The robot's control units are to be mounted on the bench and dropped into the chassis as one assembly, on this part. Datum: x rearward from the drive axle, y from the middle.
- Steel chassis plate below, open from x = −285 to 55 within y = ±75. M4 threads at x = −68 and −168, y = ±108.
- Motor openings start at x = −48; cable grommets end at x = −333; side walls stand at y = ±219, and their top flanges reach in to y = ±193.
- M4 feet, 2 mm thick: computer (−250, −122), 122 × 80 apart; motor controller (−221, 0), 82 × 70; safety controller (−112, 152), 88 along x; fuse block (−116, 0), 102 × 170.
- Circuit board, M3: (−250, 120), 140 × 110.

The computer gives off 30 W and the motor controller about as much; neither has a fan. Both have metal cases, which need a common ground. The units' screws are M4 × 8, those into the chassis M4 × 12. We build 300 a year.

The units cool through their bases, so the tray is aluminium 6061, left bare: it spreads the heat and grounds the metal cases. It is a flat plate, laser-cut and tapped.

Where it lies on the chassis plate there is no room for nuts, so the thickness follows from the thread. An M4 × 8 screw through a 2 mm foot reaches 6 mm down; 6.35 mm of plate takes all of that and nothing sticks out below. This thickness also bridges the 150 mm opening without a fold. The tray weighs about 1.7 kg, so one person can lower it in with all its units.

It measures 270 × 376 mm. That leaves 10 mm to the motor openings, 5 mm to the grommets and 31 mm for cables along each side wall. On its way down the tray passes the walls' top flanges with 5 mm to spare on each side. There are 14 M4 and four M3 threads, and four 4.5 mm holes for the M4 × 12 screws into the chassis, which reach 5.65 mm below the tray.

The part in build123d (millimetres):

```python
"""Electronics tray."""

import math
from build123d import *

PLATE_T = 6.35
TRAY_PLAN = [(-58, -188, 5), (-58, 188, 5), (-328, 188, 8), (-328, -188, 8)]
TRAY_SCREWS = [(x, s * 108) for x in (-68, -168) for s in (-1, 1)]
COMPUTER = (110, 110, 42), {"supply": (-38, 40, "Micro-Fit 2x2"), "drive": (38, 40, "Micro-Fit 2x1"), "safety": (0, 40, "RJ45"), "router": (38, -15, "RJ45"), "front": (-38, 0, "USB-A"), "rear": (10, -40, "USB-A")}
MOTOR_CONTROLLER = (70, 100, 28), {"supply": (-19, 0, "XT90"), "bus": (-24, -25, "Micro-Fit 2x1"), "enable": (-24, 25, "Micro-Fit 2x2"),
                                   **{f"{name} {side}": (x, way * 38, plug) for side, way in (("left", -1), ("right", 1)) for name, x, plug in (("phases", 20, "MR60"), ("encoder", -4, "Micro-Fit 2x4"))}}
SAFETY_CONTROLLER = (76, 70, 40), {"supply": (-25, 21, "Micro-Fit 2x5"), "net": (-26, -20, "RJ45"), "front": (2, -21, "M12 8"), "rear": (26, 21, "M12 8"), "stop": (2, 22, "Micro-Fit 2x2"), "sonar": (28, -20, "Micro-Fit 2x2"),
                                   "left": (-12, 2, "Micro-Fit 2x2"), "right": (10, 2, "Micro-Fit 2x2")}
FUSE_BLOCK = (90, 200, 32), {}
FOOT_L = 12
FOOT_SPREAD = 250
TRAY_UNITS = {"Computer": (COMPUTER, [(-250, -122)]), "Motor controller": (MOTOR_CONTROLLER, [(-221, 0)]), "Safety controller": (SAFETY_CONTROLLER, [(-112, 152)]), "Fuse block": (FUSE_BLOCK, [(-116, 0)])}
BOARD_EDGE = 5
POWER_BOARD, POWER_BOARD_AT = (150, 120), (-250, 120)
UP = (0, 0, 1)
CLEAR = {3: 3.4, 4: 4.5, 5: 5.5, 6: 6.6, 8: 9}


def grid(dx, dy, at=(0, 0)):
    return [(at[0] + sx * dx / 2, at[1] + sy * dy / 2) for sx in (-1, 1) for sy in ((-1, 1) if dy else (0,))]


def board_holes(size, at=(0, 0)):
    return grid(size[0] - 2 * BOARD_EDGE, size[1] - 2 * BOARD_EDGE, at)


def feet(unit, at=(0, 0)):
    length, width, _ = unit[0]
    return grid(length + FOOT_L, min(width - 30, FOOT_SPREAD) if width > 75 else 0, at)


def outline(corners, inset=0.0):
    """A face from anticlockwise corners (u, v, radius), with its sides moved in by inset."""
    edges, ends = [], []
    for before, here, after in zip(corners[-1:] + corners[:-1], corners, corners[1:] + corners[:1]):
        point = Vector(here[:2])
        come, go = (point - Vector(before[:2])).normalized(), (Vector(after[:2]) - point).normalized()
        turn = math.atan2(come.cross(go).Z, come.dot(go))
        inward = Vector(UP).cross(come + go).normalized()
        point += inward * (inset / math.cos(turn / 2))
        radius = here[2] and here[2] - math.copysign(1, turn) * inset
        reach = radius * abs(math.tan(turn / 2))
        ends.append((point - come * reach, point + go * reach))
        if radius:
            crown = point + inward * math.copysign(radius / math.cos(turn / 2) - radius, turn)
            edges.append(Edge.make_three_point_arc(ends[-1][0], crown, ends[-1][1]))
    edges += [Edge.make_line(a[1], b[0]) for a, b in zip(ends, ends[1:] + ends[:1]) if (a[1] - b[0]).length > 1e-6]
    face = Face(Wire(edges))
    return face if face.normal_at().Z > 0 else -face


def circles(d, points):
    with Locations(*points):
        Circle(d / 2, mode=Mode.SUBTRACT)


with BuildPart() as tray:
    with BuildSketch():
        add(outline(TRAY_PLAN))
        circles(CLEAR[4], TRAY_SCREWS)
        circles(4, [p for unit, places in TRAY_UNITS.values() for at in places for p in feet(unit, at)])
        circles(3, board_holes(POWER_BOARD, POWER_BOARD_AT))
    extrude(amount=PLATE_T)

result = tray.part
```
